A 1.3 m mast stands on four round pillars above a moving carriage, and this part ties the pillars to the carriage. The carriage's top is flat, 96 x 80 mm in x and y, with M5 threads at (±30, ±9) mm from its centre. The pillars are 10 mm across, tapped M5, and stand at (±31, ±31) mm. When the carriage's support brakes, the mast tips with about 26 N m. The part must lie flat on the carriage. One is needed for each of 20 benches a year.

The two screw patterns have to be fixed from opposite sides. The pillars are screwed on first, from below, with countersunk heads so that the plate still lies flat. The carriage screws then go in from above, between the pillars, also countersunk.

A plain square does this: 80 x 80 mm, laser-cut from 6 mm 6061 and drilled in a jig. It matches the carriage's shorter side and leaves 4 mm outside each pillar.

Tipping of 26 N m over a 62 mm spacing puts 26 / 0.062 / 2 = 210 N on each pillar's screw, little for an M5. The countersinks are 2.85 mm deep, so 3.15 mm of plate remains around each screw.

The model, in CadQuery:

```python
"""Stage plate."""

import cadquery as cq

CLEAR = {3: 3.4, 4: 4.5, 5: 5.5, 6: 6.6, 8: 9}
COUNTERSINK = {4: 9, 5: 11.2, 6: 13.4}  # ISO 10642
CARRIAGE_L = 80
CARRIAGE_R = 3
PLATE_T = 6
PILLAR_PITCH = 62

result = (
    cq.Workplane("XY")
    .box(CARRIAGE_L, CARRIAGE_L, PLATE_T, centered=(True, True, False))
    .edges("|Z")
    .fillet(CARRIAGE_R)
    .faces(">Z")
    .workplane(origin=(0, 0, 0))
    .rarray(60, 18, 2, 2)
    .cskHole(CLEAR[5], COUNTERSINK[5], 90)
    .faces("<Z")
    .workplane(origin=(0, 0, 0))
    .rarray(PILLAR_PITCH, PILLAR_PITCH, 2, 2)
    .cskHole(CLEAR[5], COUNTERSINK[5], 90)
)
```
